One double gear is to serve in every geared drive of a floor robot, nine places in all, so 540,000 a year.

It turns on a fixed 2 mm steel pin in a greased case. Heights are in mm from its lower face; case bosses leave 7.8 between them. All teeth are module 0.6, 20 degrees. Its large gear is driven by an 11-tooth pinion, profile shift +0.35, at a centre distance of 15.3, which spans heights 0 to 3 and a little more at both ends. Its small gear drives a 48-tooth wheel, shift −0.35, 4 wide, at 17.7, between heights 3.5 and 7.5. In other places it drives a 40-tooth wheel at 15.3 instead, at the same height.

The worst tooth load is 42 N at the 48-tooth wheel, when a robot wheel stalls; 14 N is normal. It has to run quietly.

The centres settle the teeth: 2 × 15.3/0.6 − 11 = 40 on the large gear, and 2 × 17.7/0.6 − 48 = 11 on the small one. Shifts of −0.35 and +0.35 match the neighbours and thicken the small gear's roots.

At half a million a year it is moulded, in acetal, which slides well on a steel pin. The large gear is 3 mm wide. The small one runs on to 7.6 mm, which covers the 4 mm mate and leaves 0.2 mm of end play. The bore is 2.1 mm.

With a form factor of 0.3, normal load gives 14/(4 × 0.6 × 0.3) = 19 MPa at the small teeth. A stall gives 58, close to acetal's yield near 65, so stalls must stay short and be tested. Both sums count on the radius of 0.25 mm at the small teeth's roots. Sharp roots would lower the factor to about 0.24 and put a stall at 42/(4 × 0.6 × 0.24) = 73 MPa, past yield even before the notch is counted. A radius of 0.15 mm would give about 0.27 and 65 MPa, right at yield. The mating teeth's tips clear the larger radius too. Even a rounded root leaves some notch effect, which these sums leave out: one more reason to test stalls. The large gear's teeth, at a pitch radius of 12 mm against 3.3, take only 42 × 3.3/12 = 12 N in a stall, so 0.15 mm is enough at their roots.

A ring-shaped recess thins the large gear's web to 1.8 mm, so it cools more evenly and stays round. Three evenly spaced pin gates go on the floor of this recess, away from the teeth: the gear fills evenly, and their stubs stay below the rim, where they can't rub on the case.

CAD program (FreeCAD, mm):

```python
"""Compound gear."""

from math import acos, cos, degrees, pi, radians, sin, tan

import FreeCAD as App
import Part
from FreeCAD import Vector

THIN = 1.8
MODULE, SHIFT, BACKLASH = 0.6, 0.35, 0.05
PINION_ROOT, WHEEL_ROOT = 0.25, 0.15  # radii at the tooth roots; the small gear carries the higher load
PINION = 11
WHEEL = 40
PIN_D = 2
FIRST_W = 3
COMPOUND_H = 7.6


def polar(r, angle, centre=Vector(0, 0, 0)):
    return centre + Vector(r * cos(radians(angle)), r * sin(radians(angle)), 0)


def gear(teeth, shift, root_r):
    """Involute outline with a tooth on +x and rounded roots."""
    pitch = MODULE * teeth / 2
    base, root, tip = pitch * cos(radians(20)), pitch - MODULE * (1.25 - shift), pitch + MODULE * (1 + shift)
    involute = lambda a: tan(a) - a
    thickness = MODULE * (pi / 2 + 2 * shift * tan(radians(20))) - BACKLASH
    half = lambda r: degrees(thickness / (2 * pitch) + involute(radians(20)) - involute(acos(min(base / r, 1))))
    foot = max(base, root)
    # The angle between a tooth's straight foot and the root line, and the way from that corner to the ends and the middle of its arc
    corner = 90 + 180 / teeth - half(foot)
    reach = root_r / tan(radians(corner / 2))
    middle = root_r / sin(radians(corner / 2)) - root_r
    edges = []
    for k in range(teeth):
        a, following = 360 * k / teeth, 360 * (k + 1) / teeth
        for s in (-1, 1):
            edges.append(Part.Arc(*[polar(r, a + s * half(r)) for r in (foot, (foot + tip) / 2, tip)]).toShape())
            side = a + s * half(foot)
            at = polar(root, side)
            edges.append(Part.LineSegment(polar(root + reach, side), polar(foot, side)).toShape())
            edges.append(Part.Arc(polar(root + reach, side), polar(middle, side + s * corner / 2, at), polar(reach, side + s * corner, at)).toShape())
        edges.append(Part.LineSegment(polar(tip, a - half(tip)), polar(tip, a + half(tip))).toShape())
        left, right = a + half(foot), following - half(foot)
        edges.append(Part.LineSegment(polar(reach, left + corner, polar(root, left)), polar(reach, right - corner, polar(root, right))).toShape())
    return Part.Face(Part.Wire(Part.sortEdges(edges)[0]))


wheel = gear(WHEEL, -SHIFT, WHEEL_ROOT).extrude(Vector(0, 0, FIRST_W))
recess = Part.makeCylinder(19 / 2, FIRST_W - THIN, Vector(0, 0, THIN)).cut(
    Part.makeCylinder(9.5 / 2, FIRST_W - THIN, Vector(0, 0, THIN))
)
pinion = gear(PINION, SHIFT, PINION_ROOT).extrude(Vector(0, 0, COMPOUND_H - FIRST_W))
pinion.translate(Vector(0, 0, FIRST_W))
bore = Part.makeCylinder((PIN_D + 0.1) / 2, COMPOUND_H)

result = wheel.cut(recess).fuse(pinion).cut(bore).removeSplitter()
Part.show(result)
```
